Behind the tilting head of a drone's spray lance, a collar on the 20 mm lance tube backs the head's rear clamp. If the bar runs into a chimney, up to 50 N push the head rearward. Take the clamp's rear face as zero. Two side plates, 33 mm apart and centred on the tube, reach 5.5 mm further back, and the collar lies between them. A cable hangs loosely along the tube there and must not catch on a step. The tube's wall is only 1 mm laminate and should not be drilled again. The place is wet in use. One goes on each aircraft, 60 a year.

The collar must hold without a hole in the tube, so it is bonded. Over 31 mm of length the joint has π × 20 × 31 = 1,950 mm², and 50 N load it with under 0.03 MPa.

Its front is flat and 27 mm across, which backs the clamp and leaves 3 mm to each side plate. The last 9 mm taper to 22.5 mm, so a cable slides over the rear end with hardly a step. The bore is 20.25 mm, for a film of adhesive.

Sintered PA12 does not corrode and comes finished, with no turning set-up for 60 pieces. The wall is 3.4 mm along the body and 1.1 mm at the thin end, which carries little.

CAD program (build123d, mm):

```python
"""Head collar."""

from build123d import *

TUBE_D = 20
HEAD_COLLAR_D, HEAD_COLLAR_L = 27, 31


def outline(points, plane=Plane.XY, radius=0):
    with BuildSketch(plane) as sketch:
        with BuildLine():
            Polyline(*points, close=True)
        make_face()
        if radius:
            fillet(sketch.vertices(), radius)
    return sketch.sketch


def turned(profile, axis=Axis.Z, mode=Mode.ADD):
    """Revolves a profile of (diameter, place along the axis)."""
    points = [(d / 2, at) if axis == Axis.Z else (at, d / 2) for d, at in profile]
    revolve(outline(points, Plane.XZ), axis, mode=mode)


with BuildPart() as collar:
    turned([(TUBE_D + 0.25, 0), (HEAD_COLLAR_D, 0), (HEAD_COLLAR_D, 9 - HEAD_COLLAR_L), (TUBE_D + 2.5, -HEAD_COLLAR_L), (TUBE_D + 0.25, -HEAD_COLLAR_L)])

result = collar.part
```
